This is the wall half of an outdoor 230 V charger's sealed case; 20,000 a year. Datum: wall plane z = 0, centreline x = 0, product's lower edge y = 0; mm.

- Front housing: meets at z = 62. Groove centreline 159 × 371, R14, centred at y = 205; 4.4 wide, 5.5 deep, holding a 4 mm sponge cord. Six M4 screws at x ±88, y 75, 210, 345.
- Circuit board: 140 × 270 about y = 220, underside z = 10.5; 2.9 screws at (±64, 91), (−64, 215), (−12, 189), (43, 231), (±64, 349). The installer's terminal block sits on it at (38, 115).
- From below: M25 gland x = 40, M16 x = −8, at z = 32; M20 breather x = −50, z = 33. Glands project 29 and 25 and must stay above y = 0.
- Decorative cover: open back at z = 56, 196 wide inside at mid-height and 183 at the ends, to be closed. Along the top, at y = 420, its skin starts only at z = 75.5; the R19 rounding behind that is to be closed too. Its two side pegs, x ±90 to ±93, undersides y = 387.5, z 59.3 to 61.7, may drop 1.6.
- Wall: four 5 mm screws under 12 mm sealing caps.

Plugging pushes 82 N wallward, 57 N up. IP65, IK10, −20 to +50 °C.

Mains parts inside and hard blows in frost call for a tough, flame-retardant plastic, so the box is injection moulded in PC V0, with 3 mm walls and 1° of draft.

A tongue 2 wide and 2.8 high leaves the cord 5.5 − 2.8 = 2.7 mm, a squeeze of 32%. A 3 mm flange from z = 56 to 59 closes the cover's back and carries six 10 mm bosses for brass inserts. These bosses end at z = 62 and are the hard stops. Along the top the flange curls forward to z = 74.8, 0.7 short of the cover's skin, and sheds rain. Small ledges at y = 385.9 catch the pegs.

The underside steps up to about y = 30 and 34 at the two glands, so both mouths end near y = 4. All three entries run parallel, and one slide cores them.

The board is screwed to seven bosses, 6.5 across with 2.4 holes. A 3 mm post props it under the terminal block. Each wall screw sits at the bottom of a 12 mm pocket in its own tower, clear of the board, where the cap seals it.

The part in build123d (millimetres):

```python
"""Rear box."""

from functools import cache
from math import radians, tan
from build123d import *

WIDTH, HEIGHT, DEPTH = 200, 420, 130
WALL = 3
DRAFT = 1
LEAST_DRAFT = 0.55
ROOT, TIGHT_ROOT = 1.25, 0.75  # radii in the mouldings' inside corners
BOSS = 6.5
BOSS_HOLE = 2.4
COVER_BACK = 56
SLOPE, PEAK_R, KNEE_R = 31, 19, 16
TOP_PEAK = COVER_BACK + PEAK_R
BOW = 6.5
CHEEK = 2
HOOK_Y = 390
HOOK = 5
DROP = 1.6
SEAL_W, SEAL_H, SEAL_R, BOX_Y = 159, 371, 14, 205
BOX_BOTTOM = BOX_Y - (SEAL_H + WALL) / 2
BOX_EDGE = 7
SPLIT = 62
TONGUE = 2.8
LID_SCREWS = [(x, y) for x in (-88, 88) for y in (75, 210, 345)]
WALL_SCREWS, WALL_POCKET = [(x, y) for x in (-62, 62) for y in (72, 368)], 12
POWER_X, DATA_X, GLAND_Z = 40, -8, 32
BAYS, BAY_Z = [(POWER_X, 48, 34), (18, 92, 30)], 54
VENT_X, VENT_Z = -50, 33  # breather
POWER_Y, DATA_Y = (y - GLAND_Z * tan(radians(DRAFT)) for _, _, y in BAYS)
VENT_Y = BOX_BOTTOM + (SPLIT - VENT_Z) * tan(radians(DRAFT))
ENTRIES = [(POWER_X, POWER_Y, GLAND_Z, 25), (DATA_X, DATA_Y, GLAND_Z, 16), (VENT_X, VENT_Y, VENT_Z, 20)]
SHROUD_Y = 42
MAIN_Z = 10.5
MAIN_SCREWS = [(-64, 91), (64, 91), (-64, 215), (-12, 189), (43, 231), (-64, 349), (64, 349)]
SUPPLY_X, SUPPLY_Y = {"L": 30.5, "N": 38, "PE": 45.5}, 115  # the installer's terminal block


def prism(sketch, z0, z1, draft=0):
    """The sketch from z0 to z1, narrowing toward z1 by the draft."""
    with BuildPart() as p:
        with BuildSketch(Plane.XY.offset(z0)):
            add(sketch)
        extrude(amount=z1 - z0)
        if draft:
            sides = [f for f in faces() if abs(f.normal_at().Z) < 0.5]
            add(p.part.solid().draft(sides, Plane((0, 0, z0), z_dir=(0, 0, z1 - z0)), draft), mode=Mode.REPLACE)
    return p.part


def plate(w, h, r, x=0, y=0):
    with BuildSketch() as s, Locations((x, y)):
        RectangleRounded(w, h, r) if r else Rectangle(w, h)
    return s.sketch


def posts(places, d, z0, z1, draft=0):
    """Round bosses or holes, d across at z0."""
    with BuildPart() as p:
        with BuildSketch(Plane.XZ):
            Polygon((0, z0), (d / 2, z0), (d / 2 - abs(z1 - z0) * tan(radians(draft)), z1), (0, z1), align=None)
        revolve(axis=Axis.Z)
    return [Pos(at) * p.part for at in places]


def level(part, z):
    """The flat faces at a height."""
    return part.faces().filter_by(Plane.XY).filter_by_position(Axis.Z, z - 0.01, z + 0.01)


def roots(part, z):
    """The edges round all that stands on those faces."""
    return [e for f in level(part, z) for w in f.inner_wires() for e in w.edges()]


def across(sketch, width=WIDTH + 10):
    """A side view, drawn in (Y, Z), extruded across the product."""
    with BuildPart() as p:
        with BuildSketch(Plane.YZ):
            add(sketch)
        extrude(amount=width / 2, both=True)
    return p.part


def side_view(inset=0):
    """The cover's rounded parallelogram."""
    tip = PEAK_R / tan(radians(45 - SLOPE / 2)) - PEAK_R
    fall = (DEPTH - COVER_BACK) * tan(radians(SLOPE))
    with BuildSketch() as s:
        Polygon((fall - tip, COVER_BACK), (HEIGHT + tip, COVER_BACK), (HEIGHT + tip - fall, DEPTH), (-tip, DEPTH), align=None)
        fillet(vertices().sort_by(Axis.X)[1:3], KNEE_R)
        fillet([v for v in vertices() if not 0 < v.X < HEIGHT], PEAK_R)
        if inset:
            offset(amount=-inset)
    return s.sketch


@cache
def bow(inset, past=10):
    """All that lies between the bowed sides, which close in slightly toward the front."""
    sag = BOW * (1 + 2 * past / HEIGHT) ** 2
    x = WIDTH / 2 - inset + past * tan(radians(LEAST_DRAFT))
    with BuildSketch() as s:
        with BuildLine():
            for side in (-1, 1):
                ThreePointArc((side * (x - sag), -past), (side * x, HEIGHT / 2), (side * (x - sag), HEIGHT + past))
            for y in (-past, HEIGHT + past):
                Line((sag - x, y), (x - sag, y))
        make_face()
    return prism(s.sketch, COVER_BACK - past, DEPTH + past, LEAST_DRAFT)


def seal_line(grow=0):
    return plate(SEAL_W + 2 * grow, SEAL_H + 2 * grow, SEAL_R + grow, y=BOX_Y)


def from_below(places, d, y0, y1):
    """Upright holes at (X, Z)."""
    return [Rot(X=90) * post for post in posts(places, d, -y1, -y0)]


def bay(grow=0):
    steps = [prism(plate(w + 2 * grow, 2 * (y + grow), 3 + grow, x), 0, BAY_Z + grow, DRAFT) for x, w, y in BAYS]
    return [step.fillet(ROOT + grow, step.edges().group_by(Axis.Z)[-1]) for step in steps]


with BuildPart() as room:
    add(prism(seal_line(-WALL / 2), SPLIT, WALL, DRAFT))
    fillet(edges().group_by(Axis.Z)[0], BOX_EDGE - WALL)
    add(bay(WALL), mode=Mode.SUBTRACT)
    fillet([e for e in edges(Select.NEW) if e.center().Z < BOX_EDGE or e.center().Y < BOX_BOTTOM + 2 * WALL], WALL / 2)
with BuildPart() as shroud:  # closes the back of the cover and sheds rain
    add(across(side_view() - side_view(WALL)))
    add(prism(plate(WIDTH, HEIGHT, 0, y=SHROUD_Y + HEIGHT / 2), COVER_BACK - 1, TOP_PEAK - 0.2), mode=Mode.INTERSECT)
    add(bow(CHEEK + 0.4), mode=Mode.INTERSECT)
with BuildPart() as p:
    add(prism(seal_line(WALL / 2), SPLIT, 0, DRAFT))
    fillet(edges().group_by(Axis.Z)[0], BOX_EDGE)
    add(bay(), mode=Mode.SUBTRACT)
    add(shroud.part)
    fillet([e for e in edges(Select.NEW) if e.center().Y > SHROUD_Y + 1], WALL / 2)
    add(prism(plate(WIDTH, 2, 0, y=HOOK_Y - HOOK / 2 - DROP - 1), COVER_BACK + WALL, SPLIT) & bow(CHEEK + 0.4))  # ledges under the cover's hooks
    add(room.part, mode=Mode.SUBTRACT)
    add(prism(seal_line(1) - seal_line(-1), SPLIT, SPLIT + TONGUE))
    add(posts(LID_SCREWS, 10, COVER_BACK - WALL, SPLIT))
    add(posts(LID_SCREWS, 5, SPLIT, SPLIT - 7), mode=Mode.SUBTRACT)
    add(posts(MAIN_SCREWS, BOSS, WALL, MAIN_Z, DRAFT))
    add(posts(MAIN_SCREWS, BOSS_HOLE, MAIN_Z, 2), mode=Mode.SUBTRACT)
    add(posts([(SUPPLY_X["N"], SUPPLY_Y)], 3, WALL, MAIN_Z, DRAFT))
    add(posts(WALL_SCREWS, WALL_POCKET + 4, WALL, MAIN_Z, DRAFT))
    fillet(roots(p, WALL), TIGHT_ROOT)
    add(posts(WALL_SCREWS, WALL_POCKET, MAIN_Z, WALL, DRAFT) + posts(WALL_SCREWS, 5.5, 0, WALL), mode=Mode.SUBTRACT)
    for x, y, z, thread in ENTRIES:  # EN 62444 gland holes
        add(from_below([(x, z)], thread + 0.3, y - 1, y + WALL + 1), mode=Mode.SUBTRACT)

result = p.part
```
